To set gear backlash, a 12 mm thick plate is pushed across a carriage by two M6 × 30 screws. This part holds those screws. Datum: the plate's edge in its working position, at the carriage's top face. The carriage has two M5 threads, 14.7 mm from that edge and 74 mm apart along it; the carriage itself ends 32.7 mm from the edge. The plate must be able to back off 6.5 mm toward this part without anything being unscrewed from the carriage. The teeth push the plate back with 550 N, shared by the two screws, which are then locked with 3 mm nuts. They should press at half the plate's thickness. Indoors. One for each module, 200 a year.

A bar 16 wide, centred on the M5 threads, starts 14.7 - 8 = 6.7 mm from the plate. The plate needs 6.5 to back off, so a wider bar would get in its way.

It is 12 high, like the plate, with the two M6 threads at half height, so the screws press square on the edge. They lie 46 mm apart, inside the fixing screws, and have 16 mm of thread. Behind the bar an M6 × 30 still has room for its nut.

The M5 heads are sunk 6 mm. At about 6 kN each, the two screws hold 2 × 6 × 0.15 = 1.8 kN by friction, against 550 N. The bar is milled from S235 flat, 90 long; the M6 threads are cut from the side.

The part in build123d (millimetres):

```python
"""Adjuster bar. Origin: on the carriage's top face, midway between the two M5 threads, 14.7 from the plate's edge; +X points away from the plate."""

from build123d import *

CLEARANCE_D = {3: 3.4, 5: 5.5, 6: 6.6, 8: 9, 10: 11}
COUNTERBORE_D = {5: 10, 6: 11, 8: 14, 10: 18}
COUNTERBORE_DEPTH = {5: 6, 6: 7, 8: 9, 10: 11}
EDGE_BREAK = 0.5
BAR_W = 16
BAR_L = 90
BAR_H = 12
BAR_M = 5
BAR_SCREW_PITCH = 74
JACK_M = 6
JACK_PITCH = 46
ON_FLOOR = (Align.CENTER, Align.CENTER, Align.MIN)


def row(middle, pitch, count):
    return [middle + pitch * (k - (count - 1) / 2) for k in range(count)]


def grid(xs, ys):
    return [(x, y) for x in xs for y in ys]


BAR_HOLES = grid([0], row(0, BAR_SCREW_PITCH, 2))
JACK_YS = row(0, JACK_PITCH, 2)


def at_height(points, z):
    return [(x, y, z) for x, y in points]


with BuildPart() as bar:
    Box(BAR_W, BAR_L, BAR_H, align=ON_FLOOR)
    chamfer(bar.edges().group_by(Axis.Z)[-1], EDGE_BREAK)
    with Locations(at_height(BAR_HOLES, BAR_H)):
        CounterBoreHole(CLEARANCE_D[BAR_M] / 2, COUNTERBORE_D[BAR_M] / 2, COUNTERBORE_DEPTH[BAR_M])
    with Locations(Plane.YZ):
        with Locations(grid(JACK_YS, [BAR_H / 2])):
            Hole(JACK_M / 2)

result = bar.part
```
